This is the sliding half of a detent that keeps a small drone's arm open or folded. It must hold at least 80 N mm at either end, and an arm let go midway should run on to an end by itself. The arm folds 106.5 degrees in front and 110 at the rear; the same part serves all four hinges, 400,000 a year.

It rides in the arm's plastic knuckle, in a bore of about 5.5 mm with two keyways, 7.2 mm across and 1.42 wide. A fixed steel pin of 3 mm passes through it. A spring of 5.2 mm outside diameter pushes it up with 32 N at the ends of the fold, and may be squeezed 0.9 mm further, at 28 N/mm. The spring's other end presses the knuckle down on the flange of a plastic bush, 8.4 mm across with a bore of about 3.1, on which the arm turns. Above it the pin carries a ring-shaped face, 5.5 mm across, whose teeth will be cut to match yours and stand crest on crest at mid-fold. The hinge is greased once, for life. Reckon with friction of 0.15.

Both folds are a little over 90 degrees, so two teeth at 180 degrees put one crest between the two ends and leave room for long flanks. From a tooth's middle the crest falls 0.38 mm by 25 degrees, then the flank drops another 0.92 by 49.

At the mean radius of 2.13 mm that flank stands at 45.9 degrees. With friction it holds 32 × 2.13 × tan 54.4° = 95 N mm, or 90 at the rear, where the wider fold leaves the spring 0.07 mm slacker. The crest slopes at nearly 23 degrees. Near mid-fold the spring presses with 57 N, which drives the arm with 30 N mm, while the knuckle's friction on its bush, at a mean radius of 3.1 mm, takes up to 26. That lead lasts up to a friction of 0.16. A crest that fell 0.28 mm by 23 degrees would slope at about 18, twice the friction angle, and still be too gentle: it would drive the arm with 21 N mm against the same 26, and an arm let go midway could stay there. I ask the pin's designer for the same teeth, with their ridges 0.88 mm below this cam's when a front arm is at a stop, so that the spring keeps its 32 N there. Within a degree of mid-fold, where the flat ridges of the teeth meet, the arm can still stand until it is nudged. At either end some 10 degrees of flank are left, which take up play and wear. The spring is squeezed 0.88 mm on the way over, of the 0.9 it may be.

The ring is 5.4 mm across with a 3.12 bore and a 1.1 mm base. Two keys, 1.3 wide and 7 across, pass the torque to the knuckle: about 16 N each at the ends of the fold, and 18 N at the top of the flank, where the spring is tighter. That is near 25 MPa on the plastic, over the 0.64 by 1.1 mm of each key's side that lies flat against it. The small helical faces suit metal injection moulding. I use 420 stainless, hardened and tumbled so that the teeth slide.

The model, in build123d:

```python
"""Hinge cam."""

import math
from build123d import *

DRAFT = 1.0
PLAY = 0.12
PIN_D = 3
CAM_D, CAM_RISE, CAM_BASE, CAM_KEY, CAM_LOBES = 5.5, 1.3, 1.1, (7, 1.3), 2
CAM_RIDGE, CAM_SHOULDER, CAM_FALL, CAM_FOOT = 0.5, 25, 0.38, 49  # degrees from a tooth's middle, and how far its crest falls


def tan(degrees):
    return math.tan(math.radians(degrees))


def along(line, u):
    """The height of a broken line at u."""
    (u0, v0), (u1, v1) = next(((a, b) for a, b in zip(line, line[1:]) if u <= b[0]), line[-2:])
    return v0 + (v1 - v0) * (u - u0) / (u1 - u0)


def turns(corners):
    """Each corner with the directions of the edges into and out of it."""
    points = [Vector(u, v) for u, v, _ in corners]
    return [(p, (p - points[k - 1]).normalized(), (points[(k + 1) % len(points)] - p).normalized(), corners[k][2]) for k, p in enumerate(points)]


def outline(corners, height=0.0):
    """Lines and arcs round the corners; radii too large for their edge shrink to fit."""
    legs = turns(corners)
    halves = [tan(a.get_angle(b) / 2) for _, a, b, _ in legs]
    wanted = [leg[3] * t for leg, t in zip(legs, halves)]
    fits = [min(1, 0.94 * (legs[k][0] - legs[k - 1][0]).length / max(wanted[k] + wanted[k - 1], 1e-9)) for k in range(len(legs))]
    arcs = []
    for k, (p, a, b, _) in enumerate(legs):
        run = wanted[k] * min(fits[k], fits[(k + 1) % len(legs)])
        arcs.append((p + Vector(0, 0, height) - a * run, a, p + Vector(0, 0, height) + b * run, run))
    edges = []
    for k, (start, way, end, run) in enumerate(arcs):
        edges.append(Edge.make_line(arcs[k - 1][2], start))
        if run:
            edges.append(Edge.make_tangent_arc(start, way, end))
    return Wire(edges)


def peg(x, y, start, end, d, draft=DRAFT, plane=Plane.XY):
    """A round boss or core pin, d across at start, that narrows toward end."""
    base = Plane(plane.from_local_coords((x, y, start)), z_dir=plane.z_dir * math.copysign(1, end - start))
    length = abs(end - start)
    return Solid.make_cone(d / 2, d / 2 - length * tan(draft), length, base) if draft else Solid.make_cylinder(d / 2, length, base)


def ramps(diameter, bore, base, lobes, falling, phase=0):
    """A ring on z = 0 with teeth whose helical flanks fall through (degrees from the middle, height); a tooth's middle lies at phase."""
    pitch, inner, outer = 360 / lobes, bore / 2 - 0.3, diameter / 2 + 0.3
    stations = [*falling, (pitch / 2, 0), *((pitch - angle, height) for angle, height in reversed(falling))]
    radial = lambda angle, height: Rot(0, 0, phase + angle) * (Plane.XZ.location * outline([(inner, 0, 0), (outer, 0, 0), (outer, base + height, 0), (inner, base + height, 0)]))
    lobe = Solid.make_loft([radial(*station) for station in stations], ruled=True)
    ring = peg(0, 0, -1, base + falling[0][1] + 1, diameter, 0).cut(peg(0, 0, -2, base + falling[0][1] + 2, bore, 0))
    return lobe.fuse(*(Rot(0, 0, k * pitch) * lobe for k in range(1, lobes))) & ring


def cam_ramps(diameter, bore, base):
    """A hinge cam's teeth: a gentle crest, then a steep flank."""
    profile = [(CAM_RIDGE, CAM_RISE), (CAM_SHOULDER, CAM_RISE - CAM_FALL), (CAM_FOOT, 0)]
    angles = [a + (b - a) * k / 3 for (a, _), (b, _) in zip(profile, profile[1:]) for k in range(3)]
    return ramps(diameter, bore, base, CAM_LOBES, [(0, CAM_RISE), *((angle, along(profile, angle)) for angle in angles), (CAM_FOOT, 0)])


with BuildPart() as cam:
    add(cam_ramps(CAM_D - 0.1, PIN_D + PLAY, CAM_BASE))
    with BuildSketch():
        with GridLocations(CAM_KEY[0] - 1.2, 1, 2, 1):
            RectangleRounded(1.2, CAM_KEY[1], 0.2)
    extrude(amount=CAM_BASE)

result = cam.part
```
